- Two jobs at the lower end of a scrubbing head's motor shaft: clamp the eccentric sleeve upward, and catch the pad plate's bearing should its rubber mounts tear.
- Datum: the sleeve's lower end face, on the shaft's axis. The sleeve is 25 mm in diameter, its centre 3.2 mm off that axis.
- The 14 mm shaft ends 1.2 mm above datum and has an M6 thread in its end.
- The bearing's inner ring, 25 mm bore and 33.6 mm outside, slides on the sleeve. Its lower face is 0.2 mm above datum.
- Below, a seal cup circles around the shaft: 17.8 mm free radius, 5.5 mm free depth.
- Load: the screw's preload; if the mounts tear, about 100 N of wet pad and plate.
- Speed 2,250 rpm. 150 a year.

A plain disc on the shaft's axis can do both jobs, because the sleeve is off centre. With 31 mm diameter, the disc stands 15.5 + 3.2 - 12.5 = 6.2 mm past the sleeve on one side. That ledge lies under the bearing's inner ring and catches it. The rim still clears the circling seal cup by 2.3 mm.

The disc is 4 mm thick in a depth of 5.5. A raised screw head would hit the seal, so the 6.6 mm hole is countersunk to 13.4 mm for a flush M6 screw. As the shaft ends 1.2 mm short, the disc bears on the sleeve and not on the shaft, and the preload really clamps.

It is a round part, so it is turned from bar and parted off. Stainless 303 cuts easily and needs no coating between the clamped faces.

The model, in OpenSCAD:

```openscad
// Shaft cap. Its origin is the brief's datum, but z points down: the countersunk face is the lower one.

$fn = 96;

CAP_T = 4;

profile = [[3.3, 0], [15.5, 0], [15.5, CAP_T - 0.5], [15, CAP_T], [6.72, CAP_T], [3.3, CAP_T - 3.42]];

rotate_extrude()
    polygon(profile);
```
